A drone lands on two tubular skids, and each end needs a soft foot.
- The skid is a 25 mm tube, level with the ground. From its end inward, 135 mm are bare; then comes a collar 35 mm across. A cap 33 mm across closes the end afterwards.
- In a hard landing on one skid, each foot takes 90 N.
- On flat ground the collar must stay at least 10 mm clear.
- The foot must not work loose on wet grass, and has to be replaceable once the cap is off.
- It should be light, since it flies, and soft if it touches a person.
- 120 feet a year.

Foam is light, soft and cheap to replace. I start from a length of EVA foam tube and turn it, so 120 a year need no mould.

The diameter follows from the collar: at 58 mm the pad's radius is 29, which leaves 29 - 17.5 = 11.5 mm under the collar and 16.5 mm of foam under the skid. That is without load: at 90 N the foam may sink 1.5 mm and no more. It then bears on a strip about 18.4 mm wide and 115 long, squeezed by 1 mm on average, or 6%, and must push back with 90 / (18.4 x 115) = 0.043 N/mm². Soft packing foam can fall short of that, so the tube has to be a firmer EVA, with at least 0.07 N/mm² at 10% compression on its data sheet.

The bore is 23 mm on a 25 mm tube. Stretched by 2 mm, the foam grips without glue and can be pulled off again. At 135 mm it fills the bare length, so collar and cap keep it from creeping either way.

The outer end has a 4 mm round. The inner end narrows to 45 mm over the last 16, so that it slides over grass and has no thick edge to catch beside the leg.

The model, in FreeCAD:

```python
"""Skid pad. EVA foam, stretched onto the skid; blunt at the cap, tapered toward the leg."""

import math

import FreeCAD as App
import Part
from FreeCAD import Vector

PAD_D, PAD_LENGTH, PAD_END_D, PAD_TAPER, PAD_ROUND, PAD_STRETCH = 58, 135, 45, 16, 4, 2
SKID_D = 25

bore, r, end = (SKID_D - PAD_STRETCH) / 2, PAD_D / 2, PAD_END_D / 2

# The taper is an arc tangent to the outer wall
taper_start = PAD_LENGTH - PAD_TAPER
taper_r = ((r - end) ** 2 + PAD_TAPER ** 2) / (2 * (r - end))
half = math.asin(PAD_TAPER / taper_r) / 2
taper_mid = Vector(r - taper_r * (1 - math.cos(half)), 0, taper_start + taper_r * math.sin(half))
round_mid = Vector(r - PAD_ROUND * (1 - math.sqrt(0.5)), 0, PAD_ROUND * (1 - math.sqrt(0.5)))

p1 = Vector(r - PAD_ROUND, 0, 0)
p2 = Vector(bore, 0, 0)
p3 = Vector(bore, 0, PAD_LENGTH)
p4 = Vector(end, 0, PAD_LENGTH)
p5 = Vector(r, 0, taper_start)
p6 = Vector(r, 0, PAD_ROUND)

profile = Part.Wire([
    Part.LineSegment(p1, p2).toShape(),
    Part.LineSegment(p2, p3).toShape(),
    Part.LineSegment(p3, p4).toShape(),
    Part.Arc(p4, taper_mid, p5).toShape(),
    Part.LineSegment(p5, p6).toShape(),
    Part.Arc(p6, round_mid, p1).toShape(),
])
pad = Part.Face(profile).revolve(Vector(0, 0, 0), Vector(0, 0, 1), 360)

result = pad
Part.show(result)
```
